A potted 7.5 kVA transformer has a 456 V tap in the last layer of its primary coil. There the wire is led out past the coil's end and back beside itself, and the last seven turns cross over this loop. We need the insulation round the loop.

- Loop: two legs of enamelled aluminium, each 4.5 x 2.8 mm, lying flat side by side (9 x 2.8).
- Measured along the coil from its middle, the first crossing turn lies at 26 mm, the winding ends at 59 and the coil's papers end at 63.5.
- Voltage: 7 turns x 3.33 V = 23 V to the turns above. To the layer beneath, at most 48 turns x 3.33 V = 160 V.
- The crossing turns are wound tight over the loop, which is insulated on the winding machine.
- Loop and insulation together may lift those turns by 4 mm at most.
- Up to 155 °C, buried in epoxy for life.
- 2,000 a year.

Seven tight turns press across the edges of this loop, so I don't rely on the enamel alone. The loop gets its own covering of adhesive aramid tape. It stands 155 °C, and it stays in place while the operator winds on.

The tape is 0.2 mm thick and half-lapped, which puts two layers, 0.4 mm, on every side. Both legs share one wrap, since they belong to the same turn and have almost no voltage between them. The outside is then 9.8 x 3.6 mm. The crossing turns rise by 2.8 + 2 x 0.4 = 3.6 mm, inside the 4 mm allowed.

The wrap starts where the first turn crosses, 26 mm from the coil's middle, and runs 37.5 mm to the end of the papers. That carries it 4.5 mm past the winding, so the last crossing turn doesn't sit on the tape's end.

CAD program (FreeCAD, mm):

```python
"""Short tap wrap. x = 0 is its start, 26 mm from the coil's middle, and +x runs to the end of the papers; the loop's centre line is the x axis."""

import FreeCAD as App
import Part
from FreeCAD import Vector

WINDOW_L = 130
PRIMARY_TURNS = 144
TAP_TURNS = (130, 137)
PRIMARY_WIRE = (4.5, 2.8)
COIL_L, WINDING_L = WINDOW_L - 3, 118
LAYER_TURNS = 24
TURN_PITCH = WINDING_L / (LAYER_TURNS + 1)
TAP_LEGS = 2
TAP_WRAP_T = 0.4
TAP_PAIR = (TAP_LEGS * PRIMARY_WIRE[0], PRIMARY_WIRE[1])  # the two legs are drawn as one bar
TAP_X = [WINDING_L / 2 - (PRIMARY_TURNS - turns) * TURN_PITCH for turns in TAP_TURNS]  # where the next turn crosses each loop
start = TAP_X[1]

length = COIL_L / 2 - start
width, height = [size + 2 * TAP_WRAP_T for size in TAP_PAIR]

wrap = Part.makeBox(length, width, height, Vector(0, -width / 2, -height / 2))
long_edges = [e for e in wrap.Edges if abs(e.CenterOfMass.x - length / 2) < 1e-6]
wrap = wrap.makeFillet(TAP_WRAP_T, long_edges)
bar = Part.makeBox(length, *TAP_PAIR, Vector(0, -TAP_PAIR[0] / 2, -TAP_PAIR[1] / 2))

result = wrap.cut(bar)
Part.show(result)
```
